Needed: the outer bearing carrier for the drive axle of a track on a sewer robot, 80 a year. It sits on the inner face of the outer track plate; sizes run inboard from that face.

- Plate: 8 mm thick, bore 90 mm, four 11 mm holes on a 110 mm circle, the first 45° from straight ahead.
- Ball bearing 45 × 75 × 16, pressed on the axle, from 5 to 21 mm. The far bearing locates the axle, so this one must be free to move 2 mm either way.
- Inboard of it the axle is 55 mm thick. Two seals run there, 55 × 72 × 8 and 55 × 80 × 8, with room for grease between them.
- Grease arrives by an M6 fitting from ahead, at 36 mm.
- The outer end is closed by a pressed cup plug, 80 × 10 mm.
- Turning bolt heads reach to 50.6 mm; track lugs sweep outside a radius of 86 mm.
- Radial load 2.3 kN. Sandy water, 30 m deep.

One turned piece of 304 holds bearing, seals and plug, so all their bores are cut about the same axis. A spigot of 89.94 mm centres it in the plate, and a flange 128 mm across and 12 mm thick takes four M10 threads.

The bearing's seat is 75.015 mm, a sliding fit, and 20 mm long for a 16 mm bearing: that gives the 2 mm each way. A web 2 mm thick parts it from the seals.

The seal bores step from 72 to 80 mm toward the sludge, so both seals go in from the same end. They leave a 6 mm chamber, which the M6 hole enters through the 11 mm wall. The body ends at 47.5 mm, 3 mm short of the bolt heads.

The plug stops on a shoulder at the outer end. The load puts only 2.3 kN / (75 × 16 mm) = 1.9 MPa on the seat; the seals and threads set the walls.

CAD program (CadQuery, mm):

```python
"""Axle cap. z runs outboard from the robot's middle plane: the track plate's inner face lies at z = 325, and the brief's sizes count down from there. -x points ahead."""

import math
import cadquery as cq

PLATE_T = 8
OUTER_Y = 325
AXLE_BEARING, AXLE_RACES = (45, 75, 16), (27.4, 33.5, 34.5)  # ball bearing 6009 C3, and the radii of its rings' lands and of its outer race; this bearing floats, the far one locates the axle
AXLE_SEAT_R = (AXLE_BEARING[1] + 0.015) / 2
INNER_SEAL, OUTER_SEAL, SEAL_CHAMBER = (55, 72, 8), (55, 80, 8), 6  # pressure seals, for the full depth of water; grease from the chamber between them leaves under the outer lip
END_COVER = (80, 10)
INNER_BEARING_Y, OUTER_BEARING_Y, AXLE_FLOAT = 200, 320, 2  # the bearings' far faces
CAP_D, CAP_BODY, CAP_SPIGOT, CAP_PCD, CAP_T = 130, 94, 90, 110, 12


def chamfered(profile):
    """Corners (r, z) or (r, z, chamfer) of a half section, as plain points."""
    points = []
    for k, (r, z, *c) in enumerate(profile):
        for other in (profile[k - 1], profile[(k + 1) % len(profile)]) if c else ():
            far = math.dist((r, z), other[:2])
            points.append((r + (other[0] - r) * c[0] / far, z + (other[1] - z) * c[0] / far))
        points += [] if c else [(r, z)]
    return points


AXLE_SHOULDERS = (INNER_BEARING_Y + AXLE_BEARING[2], OUTER_BEARING_Y - AXLE_BEARING[2])
SEAL_WEB_R = AXLE_RACES[1] + 0.5
SEAL_STEP, SEALS_L = INNER_SEAL[2] + SEAL_CHAMBER, INNER_SEAL[2] + SEAL_CHAMBER + OUTER_SEAL[2] + 0.5
CAP_SEALS = AXLE_SHOULDERS[1] - AXLE_FLOAT - 2
CAP_START = CAP_SEALS - SEALS_L
CAP_END = OUTER_Y + PLATE_T - 1


def seal_seats(back, way):
    """The bore from its mouth down to the inner seal's shoulder."""
    return [(OUTER_SEAL[1] / 2, back + way * SEALS_L, 0.6), (OUTER_SEAL[1] / 2, back + way * SEAL_STEP), (INNER_SEAL[1] / 2, back + way * SEAL_STEP, 0.6), (INNER_SEAL[1] / 2, back), (SEAL_WEB_R, back)]


AXLE_CAP = [(CAP_BODY / 2, CAP_START, 1), (CAP_BODY / 2, OUTER_Y - CAP_T), (CAP_D / 2 - 1, OUTER_Y - CAP_T, 1), (CAP_D / 2 - 1, OUTER_Y, 0.5), (CAP_SPIGOT / 2 - 0.03, OUTER_Y), (CAP_SPIGOT / 2 - 0.03, CAP_END, 1),
            (END_COVER[0] / 2, CAP_END, 0.6), (END_COVER[0] / 2, CAP_END - END_COVER[1]), (AXLE_SEAT_R, CAP_END - END_COVER[1], 0.6), (AXLE_SEAT_R, CAP_SEALS + 2), (SEAL_WEB_R, CAP_SEALS + 2), *seal_seats(CAP_SEALS, -1)[::-1]]

cap = cq.Workplane("XZ").polyline(chamfered(AXLE_CAP)).close().revolve(360, (0, 0), (0, 1))

# M10 holes through the flange and the M6 grease port; a thread stands at its major diameter
flange_holes = (
    cq.Workplane("XY", origin=(0, 0, OUTER_Y))
    .polarArray(CAP_PCD / 2, 45, 360, 4)
    .circle(10 / 2)
    .extrude(-(CAP_T + 3))
)
CAP_PORT = cq.Plane(origin=(-CAP_BODY / 2, 0, CAP_SEALS - SEAL_STEP + SEAL_CHAMBER / 2), xDir=(0, 0, 1), normal=(1, 0, 0))
port = cq.Workplane(CAP_PORT).circle(6 / 2).extrude(13.5)

result = cap.cut(flange_holes).cut(port)
```
